A robot charges by backing onto a dock. Its two flat contacts sit on a curved plastic shell, and each needs a flat, insulating seat.

Requirements:
- The shell is convex, 619 mm in radius seen from above, and 3 mm thick.
- The contact is a copper strip 60 × 12 × 3 mm, with two M3 screws 40 mm apart on its centre line. The screws pass through seat and shell to nuts inside.
- The two contacts lie one above the other, 24 mm apart between centres. At least 5 mm of free air must remain between their seats.
- They carry 24 V and 4 A, and the dock's sprung contacts rub on them at every docking.
- Two per robot, 1,000 a year, used indoors.

The only awkward face is the curved one, so I make it part of a cut outline. Cut by water jet from 15 mm acetal sheet, the block gets its 619 mm hollow and its flat front in one pass, with no milling; a laser would melt and taper faces this deep; only the two 3.4 mm screw holes are drilled afterwards.

Acetal insulates the contact from its neighbour. The sheet's 15 mm becomes the block's height: 1.5 mm more than the contact above and below, and 9 mm of air to the next block. At 70 mm long it supports the strip right to its ends, with 5 mm to spare at each.

It is 4 mm thick in the middle. The hollow adds 35² / (2 × 619) = 1 mm toward the ends, so the screws pull the strip onto a solid, flat seat. The outer corners are rounded to 2 mm.

The part in build123d (millimetres):

```python
"""Contact block."""

import math
from functools import cache
from build123d import *

def both(*points):
    """The points and their mirror images across x = 0."""
    return [(side * p[0], *p[1:]) for p in points for side in (1, -1)]


def tan(degrees):
    return math.tan(math.radians(degrees))


CLEAR = {3: 3.4, 4: 4.5, 5: 5.5, 6: 6.6, 8: 9}  # clearance holes
BASE_HALF_W, BASE_HALF_L, BASE_FLANK_R, BASE_CORNER_R = 267, 273, 620, 180
SHELL_Z = 90
SHELL_DRAFT = 1.2  # upright wall
DOCK_Z = 148
BLOCK = (70, 4, 15)
CONTACT_HOLES = both((20, 0))


def peg(point, diameter, root, tip, at=Plane.XY, draft=0):
    """A round boss or core pin from height root to height tip, where it has this diameter."""
    plane = Plane(at.from_local_coords((*point[:2], root)), at.x_dir, at.z_dir * math.copysign(1, tip - root))
    length = abs(tip - root)
    return Solid.make_cone(diameter / 2 + length * tan(draft), diameter / 2, length, plane) if draft else Solid.make_cylinder(diameter / 2, length, plane)


def drill(points, diameter, low=-1, high=10, at=Plane.XY):
    """Takes plain holes out of the piece that is being built."""
    add([peg(point, diameter, low, high, at) for point in points], mode=Mode.SUBTRACT)


def holes(points, diameter):
    """Takes round holes out of the sketch that is being drawn."""
    with Locations(*points):
        Circle(diameter / 2, mode=Mode.SUBTRACT)


FACING_BACK = Plane((0, 0, 0), (-1, 0, 0), (0, 1, 0))  # y up, z along +y


def corner_centre():
    """The centre of the base's corner arc, which touches both flank arcs."""
    side, end = Vector(BASE_HALF_W - BASE_FLANK_R, 0), Vector(0, BASE_HALF_L - BASE_FLANK_R)
    chord = end - side
    return (side + end) / 2 + Vector(-chord.Y, chord.X).normalized() * math.sqrt((BASE_FLANK_R - BASE_CORNER_R) ** 2 - chord.length ** 2 / 4)


def shell_radius(x, z):
    """How the lower shell is curved in front and behind."""
    on_corner = abs(x) > corner_centre().X * BASE_FLANK_R / (BASE_FLANK_R - BASE_CORNER_R)
    return (BASE_CORNER_R if on_corner else BASE_FLANK_R) - (z - SHELL_Z) * tan(SHELL_DRAFT)


@cache
def make_contact_block():
    """A flat seat for a contact on the curved shell; y looks out."""
    (length, thick, height), radius = BLOCK, shell_radius(0, DOCK_Z)
    with BuildPart() as block:
        with BuildSketch() as outline:
            Rectangle(length, 2 * thick)
            holes([(0, -radius)], 2 * radius)
            fillet(outline.vertices().group_by(Axis.Y)[-1], 2)
        extrude(amount=height)
        drill([(x, height / 2) for x, _ in CONTACT_HOLES], CLEAR[3], -thick, thick, FACING_BACK)
    return block.part


result = make_contact_block()
```
